A compression spring between two swinging jaws must stay straight while its ends tilt up to 22°. This part is the outer half of the telescopic guide inside it. All lengths run from the centre of the 5 mm spherical socket in which its head rocks, greased. The socket in the other jaw, which holds the mating rod, is 21.4 mm away with the jaws open and 17.1 mm when closed; during assembly the distance is 30 mm. The rod is 1.88 mm thick and reaches 16 mm from its own socket centre, the first 1 mm being a 3.5 mm collar. The spring is 5.2 mm outside and 3.7 mm inside, presses with 15 to 22.5 N, and must end 0.5 mm beyond the socket centre, on the far side from the rod. Yearly need: 1,500.

The closed position limits the length. With the centres 17.1 mm apart and the rod's collar 1 mm long, a sleeve of 15.5 mm leaves 0.6 mm between them. The rod is then 10.1 mm inside with the jaws open and still 1.5 mm inside during assembly, so the two halves never part.

The bore is 2 mm across and reaches to 0.5 mm from the socket centre, which leaves the rod's tip 0.6 mm of room. A small lead-in helps the rod to enter. Outside, the stem is 3.5 mm, which guides the 3.7 mm spring with 0.1 mm all round and keeps a 0.75 mm wall.

The head is a 4.92 mm dome, free to rock in its socket. Its flat shoulder takes the spring's end where the brief asks for it, so the force goes straight into the dome.

It is turned from brass C360, which drills cleanly to this depth and runs well against a steel rod.

The part in FreeCAD (millimetres):

```python
"""Guide sleeve."""

import math

import FreeCAD as App
import Part
from FreeCAD import Vector

DRILL_POINT = 0.3  # length of a 118 degree point, in diameters
DOME_D = 4.92
DOME_BASE = 0.5  # the shoulder that seats the spring lies this far from the centre, toward the crown
STEM_D = 3.5
SLEEVE_L = 15.5
SLEEVE_BORE_D, SLEEVE_BORE_DEPTH = 2, 15
GUIDE_CHAMFER = 0.25


def guide_profile(length):
    """Half section of a domed head, crown down, and of the stem that centres the spring."""
    r = DOME_D / 2
    crown = Vector(0, 0, -r)
    rim = Vector(math.sqrt(r**2 - DOME_BASE**2), 0, -DOME_BASE)
    dome = Part.Arc(crown, Vector(r * math.sqrt(0.5), 0, -r * math.sqrt(0.5)), rim).toShape()
    stem = Part.makePolygon([
        rim,
        Vector(STEM_D / 2, 0, -DOME_BASE),
        Vector(STEM_D / 2, 0, length - GUIDE_CHAMFER),
        Vector(STEM_D / 2 - GUIDE_CHAMFER, 0, length),
        Vector(0, 0, length),
        crown,
    ])
    return Part.Face(Part.Wire([dome] + stem.Edges))


radius, point = SLEEVE_BORE_D / 2, DRILL_POINT * SLEEVE_BORE_D
sleeve = guide_profile(SLEEVE_L).revolve(Vector(0, 0, 0), Vector(0, 0, 1), 360)

# Drilled bore, with a lead-in for the rod
bore_profile = Part.Face(Part.makePolygon([
    Vector(0, 0, SLEEVE_L),
    Vector(0, 0, SLEEVE_L - SLEEVE_BORE_DEPTH - point),
    Vector(radius, 0, SLEEVE_L - SLEEVE_BORE_DEPTH),
    Vector(radius, 0, SLEEVE_L - GUIDE_CHAMFER),
    Vector(radius + GUIDE_CHAMFER, 0, SLEEVE_L),
    Vector(0, 0, SLEEVE_L),
]))
bore = bore_profile.revolve(Vector(0, 0, 0), Vector(0, 0, 1), 360)

result = sleeve.cut(bore)
Part.show(result)
```
